When a robot lands on its elbow, the output shaft of the servo that twists the arm must not feel the blow. This part holds the bearing that takes it. Datum: the servo's output end face, z 0, on the output axis; z away from the servo, y toward the short end of its case.
- Servo case: 33.5 mm wide, reaching to y −44.75. Its 26 mm horn stands 2.6 mm proud and turns.
- Bearing: crossed roller, 30 × 41 × 5, 2140 N static; near face at z 3.6. It must stay put in both directions.
- Arm plates: 2 mm thick, on both sides of the case, ending at z −0.5. Behind y −22 they run on to z 11, with M3 holes at y −28 and −39, z 5.8.
- The elbow turns past at z 12.6.
- Load: 604 N toward the servo, 26.6 mm off the axis.
- Four a year.

A thin crossed roller bearing needs a round, stiff seat, so this is milled from 6061 flat bar. The load tilts the bearing with 604 × 0.0266 = 16 Nm. With the thrust that equals about 1170 N, against its 2140.

The seat is bored to 40.99 mm, a light press. A lip with a 37.5 mm bore stops the bearing toward the servo, which is the way the blow pushes. On the other side a groove 42.2 mm across takes a snap ring. Round the groove the 47 mm body leaves 2.4 mm of wall. At 11.6 mm thick it clears the elbow by 1 mm.

The thrust goes straight into the servo's case, on which the housing lies. A tail as wide as the case fits between the plates and has two M3 threads in each flank. Beside the axis, two fences reach 3 mm down outside the plates with 0.1 mm of gap, so the plates can't spread when the housing is tilted.

The model, in OpenSCAD:

```openscad
// Twist housing. Lies on the twist servo's case (z = 0), its tail between the arm plates and its fences outside them.
//
// A landing of 604 N on the elbow tilts the bearing with 16 Nm: 1170 N, against a static rating of 2140.

$fn = 96;

eps = 0.01;
LEAD_IN = 0.6;
SERVO_W = 33.5;
SERVO_L = 58.5;
SERVO_NOSE = 13.75;
SERVO_TAIL = SERVO_L - SERVO_NOSE;
HORN_PROUD = 2.6;
SHEET = 2;
FORK_PLAY = 0.4;  // half of it is the fences' play over the two arm plates, 0.1 a side
TWIST_BEARING = [30, 41, 5];  // crossed rollers
END_GAP = 1;  // along the axis, from the horn's face to the bearing's near face
SNAP_GROOVE = 1.6;
HOUSING_GROOVE_D = 42.2;
BEARING_FIT = 0.01;
// of the twist bearing
HOUSING_D = 47;
HOUSING_T = 11.6;
HOUSING_BORE = 37.5;
HOUSING_FENCE = 3;
HOUSING_SEAT = HORN_PROUD + END_GAP;  // from the servo's case to the bearing
// its screws behind the axis, and their threads' depth
HOUSING_ROWS = [28, 39];
HOUSING_TAP = 6;
HOUSING_SLOT = SERVO_W + 2 * SHEET + FORK_PLAY / 2;

outside = TWIST_BEARING[1];
width = TWIST_BEARING[2];

// A round hole that reaches down from the origin, open at its top.
module hole(d, depth) {
    translate([0, 0, -depth])
        cylinder(d = d, h = depth + eps);
}

module lead_in(d) {
    translate([0, 0, -LEAD_IN])
        cylinder(r1 = d / 2, r2 = d / 2 + LEAD_IN + eps, h = LEAD_IN + eps);
}

module housing_screws() {
    for (s = [1, -1], row = HOUSING_ROWS)
        translate([s * SERVO_W / 2, -row, HOUSING_T / 2])
            rotate([0, -90 * s, 0])
                translate([0, 0, -eps])
                    children();
}

module twist_housing_outline() {
    offset(r = -6.5) offset(delta = 6.5) {
        circle(d = HOUSING_D);
        translate([0, -SERVO_TAIL / 2])
            offset(r = 2)
                square([SERVO_W - 4, SERVO_TAIL - 4], center = true);
    }
}

difference() {
    translate([0, 0, -HOUSING_FENCE])
        linear_extrude(HOUSING_FENCE + HOUSING_T)
            twist_housing_outline();

    // between the fences
    translate([-HOUSING_SLOT / 2, -SERVO_L, -HOUSING_FENCE - eps])
        cube([HOUSING_SLOT, 2 * SERVO_L, HOUSING_FENCE + eps]);

    // bore, bearing seat and snap ring groove
    translate([0, 0, HOUSING_T]) {
        hole(HOUSING_BORE, HOUSING_T + eps);
        hole(outside - BEARING_FIT, HOUSING_T - HOUSING_SEAT);
        lead_in(outside - BEARING_FIT);
    }
    translate([0, 0, HOUSING_SEAT + width])
        cylinder(d = HOUSING_GROOVE_D, h = SNAP_GROOVE);

    housing_screws() {
        cylinder(d = 3, h = HOUSING_TAP + eps);
        cylinder(d = 2.5, h = HOUSING_TAP + 2 + eps);
    }
}
```
